- Top plate of a rocking axle beam that carries two driven wheels of a transfer cart. 40 a year.
- Datum: beam centre x = y = 0; heights from the wheel axis, mm.
- Two cheeks, each 12 thick and 230 deep, run along the beam. Their outer faces are at y ±115, their top edges at 115.
- End plates: inner faces at x ±785, reaching up to 123. Each has a finished 150 seat round the axis, and a 200 flange bolts there. Joining must stay 40 from the seat and 20 from the flange.
- Two motors lie inside. Their cables, 11 and 7 thick, rise near x ±425 and ±295 and flex as the beam rocks.
- Rubber buffers, 40 wide with M8 studs, stand on top at x ±560.
- The beam bends with up to 12 kN m at x ±150.

The seats in the end plates are finished before the beam is joined, so the ends of this plate matter most. A weld across the full width would come within 15 of the flange. I notch each end 30 deep and 100 wide. Only the corners touch, and there the nearest weld is √(50² + 115²) − 75 = 50 from the seat and 25 from the flange.

The plate is 8 mm S355, laser-cut, with its buffer holes tapped M8 in a jig. At 218 wide it laps each cheek by 6 and leaves the other 6 as a ledge for a fillet weld.

Two windows, 360 × 130 with 30 mm corners, let the motor cables out with room to move. They leave 44 mm strips over the cheeks. Together with the cheeks these take 12 kN m at about 46 MPa.

The buffers stand on solid plate between window and notch.

The model, in build123d:

```python
"""Rocker top. z = 0 is its underside, 115 above the wheel axis."""

from functools import cache
from build123d import *

WALL_X = 785
ROCKER_HALF = 115
ROCKER_TOP_T = 8
RELIEF_DEPTH = 30
RELIEF_R = 20
TOP_RELIEF = 100
BUFFER_X = 560
CUT = Mode.SUBTRACT


def about(centre, points):
    return [(centre[0] + x, centre[1] + y) for x, y in points]


def pair(centre, dx, dy=0):
    return about(centre, [(-dx / 2, -dy / 2), (dx / 2, dy / 2)])


def span(x0, x1, y0, y1, r=0, mode=Mode.ADD):
    """A rectangle between its edges, in the open sketch."""
    with Locations(((x0 + x1) / 2, (y0 + y1) / 2)):
        if r:
            RectangleRounded(abs(x1 - x0), abs(y1 - y0), r, mode=mode)
        else:
            Rectangle(abs(x1 - x0), abs(y1 - y0), mode=mode)


def holes(points, d):
    """Round holes in the open sketch."""
    with Locations(*points):
        Circle(d / 2, mode=CUT)


def end_reliefs(width):
    with Locations(*pair((0, 0), 2 * WALL_X)):
        RectangleRounded(2 * RELIEF_DEPTH, width, RELIEF_R, mode=CUT)


@cache
def make_rocker_top():
    with BuildPart() as part:
        with BuildSketch():
            span(-WALL_X, WALL_X, 6 - ROCKER_HALF, ROCKER_HALF - 6)
            for side in (-1, 1):
                span(side * 150, side * 510, -65, 65, 30, CUT)
            end_reliefs(TOP_RELIEF)
            holes(pair((0, 0), 2 * BUFFER_X), 8)
        extrude(amount=ROCKER_TOP_T)
    return part.part


result = make_rocker_top()
```
